A robot's gripper moves two jaws in opposite directions from one central pinion. This piece takes the pinion's force, slides on a rod and carries one jaw.

Datum: the pinion's axis, x = y = 0, and the pocket's floor, z = 0. Positions are for a finger at x = 12.

- Pinion: module 0.5, 16 teeth, 20°, toothed from z = 1.5 to 7.
- Rod: hardened steel, 4 mm, along x at y = 12.5, z = 3.75.
- Pocket: x = ±19.25, y = ±17.2, corner radius 2.2 mm. The half with negative y belongs to the opposite slide.
- Travel: 5 mm inwards (−x) and 2.5 mm outwards, ended by the pocket's walls.
- Jaw: seats at z = 7.4 with two M2.5 screws at x = 7.1 and 13.2, y = 8.4.
- Grip force: 43 N, peak 64 N, acting along x 58 mm above the rod. It must not jam.
- Greased. 100 a year.

The finger's force acts far above the rod, so the slide tends to tip and jam. The longest bearing the pocket allows is best: 38.5 mm less 7.5 mm of travel gives 31 mm. At peak grip each end then presses on the rod with 64 × 58 / 31 = 120 N. Jamming would need a friction above 31 / (2 × 58) = 0.27, well over greased brass on steel.

That pairing decides the material. C360 brass runs directly on the hardened rod in a reamed 4.04 mm hole, without bushes, and its teeth cut cleanly.

The block is milled 12.5 mm wide and 7.2 mm high, which leaves 0.2 mm over the pocket's floor. The teeth come last. Fourteen gaps cover the travel and the pinion's width at both ends.

The jaw's threads go right through, between teeth and rod. The two back corners have 1 mm chamfers; square ones would strike the pocket's corner radii before the ends met the stops.

The part in OpenSCAD (millimetres):

```openscad
// Rack. Here z = 0 lies 45 mm below the pocket's floor; x and y start at the pinion's axis.

$fn = 96;

// middle of a finger: as drawn, and at the ends of its stroke
JAW_X = 12;
JAW_SHUT = 7;
JAW_OPEN = 14.5;
MODULE = 0.5;
PINION_TEETH = 16;
BACKLASH = 0.04;
GUIDE_LENGTH = 45;
RACK_LENGTH = 31;
RACK_BACK = 16;
RACK_Z = 45.2;
RACK_TOP = 52.4;
RACK_CORNER = 1;
POCKET_LENGTH = RACK_LENGTH + JAW_OPEN - JAW_SHUT;
RACK_START = JAW_X - JAW_SHUT - POCKET_LENGTH / 2;  // the pocket's ends stop the racks
RACK_GAPS = [-6:7];
ROD_D = 4;
ROD_Y = 12.5;
ROD_Z = 48.75;
ROD_PLAY = 0.04;
JAW_SCREWS = [[-4.9, 8.4], [1.2, 8.4]];
THREAD_D = 2.5;
PITCH_LINE = MODULE * PINION_TEETH / 2;
eps = 0.01;

tip = PITCH_LINE - MODULE;
root = PITCH_LINE + 1.25 * MODULE;
flank = tan(20);

function half(y) = (PI * MODULE / 2 + BACKLASH) / 2 - (y - PITCH_LINE) * flank;

module rack_blank() {
    end = RACK_START + RACK_LENGTH;
    polygon([
        [RACK_START, tip],
        [end, tip],
        [end, RACK_BACK - RACK_CORNER],
        [end - RACK_CORNER, RACK_BACK],
        [RACK_START + RACK_CORNER, RACK_BACK],
        [RACK_START, RACK_BACK - RACK_CORNER]
    ]);
}

module tooth_gap() {
    mouth = tip - eps;  // the flanks run on past the tips
    polygon([
        [-half(mouth), mouth],
        [half(mouth), mouth],
        [half(root), root],
        [-half(root), root]
    ]);
}

module rack() {
    difference() {
        translate([0, 0, RACK_Z])
            linear_extrude(RACK_TOP - RACK_Z)
                difference() {
                    rack_blank();
                    for (k = RACK_GAPS)
                        translate([k * PI * MODULE, 0])
                            tooth_gap();
                }

        // guide rod
        translate([0, ROD_Y, ROD_Z])
            rotate([0, 90, 0])
                cylinder(d = ROD_D + ROD_PLAY, h = GUIDE_LENGTH, center = true);

        // jaw screws
        for (p = JAW_SCREWS)
            translate([JAW_X + p[0], p[1], RACK_Z - eps])
                cylinder(d = THREAD_D, h = RACK_TOP - RACK_Z + 2 * eps);
    }
}

rack();
```
